Background: a scrubber's drive wheel hangs on a one-sided fork. The part wanted joins the fork's single leg to the steering gear above it.

Datum: steering axis, at the gear's flat underside.
- Gear: a centring spigot 49.94 mm across stands 4 mm down. Eight M5 screws on a 65 mm circle, the first at 22.5°, come from below. Two 6 mm dowels at 45° and 225° on the same circle carry the torque.
- Cables come down through the gear's 45 mm bore.
- Leg: steel, 12 mm thick, permanently joined. Its upper edge, 88 mm long, lies 10 mm below the datum, from 50 to 62 mm off the axis.
- The part must pass a 160 mm opening in a guard at assembly.
- Loads: 2,200 N up along the axis, 880 N of thrust at the floor, 299 mm below the datum and parallel to the leg, and 120 N·m of steering torque.
- Wet and gritty; 200 a year.

A flat ring does this job, laser cut from 10 mm S355 and welded to the leg. The 10 mm fills the height between gear and leg.

The leg's outer face sets the diameter. At 62 mm off the axis a disc of 154 mm is still 91 mm wide, so the 88 mm edge is covered right to its corners. The same disc passes the guard with 3 mm all round.

At the leg's inner face, 117 mm wide, 2,200 N × 50 mm bends the crown with 56 MPa, and 880 N × 299 mm twists it with about 70 MPa. S355 bears both.

The 50.3 mm bore slips over the gear's spigot and lets the cables through. Two holes are reamed to 5.99 mm to hold the dowels tight. At 120 N·m each dowel takes 1.85 kN, or 65 MPa in shear, so the screws, in 5.5 mm holes, only clamp.

The model, in build123d:

```python
"""Fork crown. z = 0 is its underside, on the leg; the brief's datum, the gear's underside, lies at z = 10."""

import math
from typing import NamedTuple
from build123d import *

CROWN_T = 10
SLEW_PCD_IN = 65
GEAR_PILOT = 50
DOWEL_D = 6
DOWEL_PRESS = DOWEL_D - 0.01
CLEARANCE = {3: 3.4, 4: 4.5, 4.2: 4.8, 5: 5.5, 6: 6.6, 8: 9, 10: 11}
CAP = "ISO4762"
FLIP = Rot(180, 0, 0)
ON_BASE = (Align.CENTER, Align.CENTER, Align.MIN)


class Screws(NamedTuple):
    """A set of like screws; each place is the seat of a head, with the shank along its -z."""

    kind: str
    d: float
    length: float
    places: list

    def at(self, *frames):
        return self._replace(places=[frame * place for frame in frames for place in self.places])

    def within(self, frame):
        return self.at(frame.inverse())

    def under(self, grip):
        return [place * Pos(0, 0, -grip) for place in self.places]


def below(z, points):
    return [Pos(x, y, z) * FLIP for x, y in points]


def bolt_circle(d, count, start=0, x=0):
    turns = [math.radians(start + 360 * k / count) for k in range(count)]
    return [(x + d / 2 * math.cos(a), d / 2 * math.sin(a)) for a in turns]


CENTRE = [(0, 0)]
GEAR_HOLES, DOWELS = bolt_circle(SLEW_PCD_IN, 8, 22.5), bolt_circle(SLEW_PCD_IN, 2, 45)
FORK_SCREWS = Screws(CAP, 5, 40, below(0, GEAR_HOLES))


def holes(places, d, depth, over=0):
    """Round holes from over each place down its -z."""
    with Locations(*[place * Pos(0, 0, -depth) for place in places]):
        Cylinder(d / 2, depth + over, align=ON_BASE, mode=Mode.SUBTRACT)


def clear(*sets, over=1):
    for screws in sets:
        holes(screws.places, CLEARANCE[screws.d], screws.length, over)


def circles(d, points):
    with BuildSketch() as outline:
        with Locations(*points):
            Circle(d / 2)
    return outline.sketch


def pad(sketch, z0, z1, at=Location(), mode=Mode.ADD):
    extrude(at * Pos(0, 0, z0) * sketch, z1 - z0, dir=Plane(at).z_dir, mode=mode)


with BuildPart() as crown:
    pad(circles(154, CENTRE) - circles(GEAR_PILOT + 0.3, CENTRE) - circles(DOWEL_PRESS, DOWELS), 0, CROWN_T)
    clear(FORK_SCREWS)

result = crown.part
```
